Each cheek of a robot's wrist fork carries a belt drive on its outside. The cover keeps wash water and grit away from it, to IP67. 600 are needed a year.

Measured from the bend axis on the cheek's flat face:
- The face is an oval: radius 111 round the bend axis and 102 round a second axis 288 away, joined by tangents.
- Seventeen M5 threads lie 7.5 inside that edge. A rubber gasket, 15 wide and 1 thick, is squeezed to 0.8.
- The pulleys, Ø82 on both axes, and an idler of Ø67 midway, 42 to one side, reach 29 above the face.
- The wrist enters a machine door, which leaves 63 above the face.
- It gets knocked by castings, and comes off whenever the belt is serviced.

A cover that seals and takes knocks needs a stiff rim more than a thick roof. Aluminium A356, cast in sand and milled on both sides, gives both in one piece.

The rim wall is 17 mm thick, 2 mm more than the gasket's width, so it presses the rubber evenly. The seventeen screws stand less than 80 mm apart. Their heads sit on spot faces 19 mm above the joint, cut into the rounded shoulder, and stay within the outline. Beside each spot face 4.2 mm of wall is left toward the belt. A 14.5 mm rim would leave only 1.7 mm there, and a sand casting can be out by 1 mm or more: the cutter could break through and let water in, or a knock could crack it. At 17 mm the rim still clears the idler.

The crown is 36 mm high and 5 mm thick. With the squeezed gasket the inside is 31.8 mm deep, which leaves 2.8 mm over the pulleys. The outside stands 36.8 mm above the cheek, well inside the 63 allowed.

The edge is rounded at 26 mm, so the cover slides off a door frame or a casting instead of catching, and water runs off. The sides lean by 1.5° to leave the mould. The underside is milled flat for the gasket.

The model, in CadQuery:

```python
"""Oval cover. The origin is on the bend axis in the milled joint face, 0.8 above the cheek's face; x points to the second axis, y away from the cheek."""

import math
import cadquery as cq

CLEAR = {3: 3.4, 5: 5.5, 6: 6.6, 8: 9, 10: 11, 12: 13.5, 16: 17.5}


def toward(distance, degrees):
    return distance * math.cos(math.radians(degrees)), distance * math.sin(math.radians(degrees))


CROSS_X = 288  # from the bend axis to the second axis
FORK_FRONT_RADIUS = 111
FORK_REAR_RADIUS = 102
COVER_DEPTH = 36
COVER_SEAT = 19
COVER_EDGE = 26
COVER_INSET = 7.5  # the rim screws, from the edge


def rim_screws():
    """Seventeen screws round an oval cover."""
    front, rear = FORK_FRONT_RADIUS - COVER_INSET, FORK_REAR_RADIUS - COVER_INSET
    sides = [(CROSS_X * k / 4, side * (front + (rear - front) * k / 4)) for k in range(5) for side in (-1, 1)]
    ends = [toward(front, 180 + a) for a in (-57, -20, 20, 57)] + [(CROSS_X + x, z) for x, z in (toward(rear, a) for a in (-48, 0, 48))]
    return sides + ends


def oval(y, radius_a, radius_b):
    """Two circles and their tangents."""
    sine = (radius_a - radius_b) / CROSS_X
    cosine = math.sqrt(1 - sine**2)
    return (
        cq.Workplane("XZ", origin=(0, y, 0))
        .moveTo(CROSS_X + radius_b * sine, radius_b * cosine)
        .threePointArc((CROSS_X + radius_b, 0), (CROSS_X + radius_b * sine, -radius_b * cosine))
        .lineTo(radius_a * sine, -radius_a * cosine)
        .threePointArc((-radius_a, 0), (radius_a * sine, radius_a * cosine))
        .close()
        .val()
    )


def fork_side(y, less=0):
    return oval(y, FORK_FRONT_RADIUS - less, FORK_REAR_RADIUS - less)


def cover_body(less, start, top, edge):
    """An oval cover's outside or its room, on the plane y = 0: a rim with 1.5 degrees of draft, rounded over to a flat crown."""
    body = cq.Solid.makeLoft([fork_side(y, less + 0.026 * y) for y in (start, top)], True)
    return cq.Workplane(obj=body).faces(">Y").edges().fillet(edge)


cover_skin = cover_body(0, 0, COVER_DEPTH, COVER_EDGE)
cover_room = cover_body(17, -1, COVER_DEPTH - 5, 12)  # the rim keeps 4.2 of wall beside the screws' spot faces

screws = cq.Workplane("XZ", origin=(0, COVER_SEAT, 0)).pushPoints(rim_screws())
seats = screws.circle(11.5 / 2).extrude(-COVER_DEPTH)
holes = (
    cq.Workplane("XZ", origin=(0, COVER_SEAT, 0))
    .pushPoints(rim_screws())
    .circle(CLEAR[5] / 2)
    .extrude(COVER_SEAT + 1)
)

result = cover_skin.cut(cover_room).cut(seats).cut(holes)
```
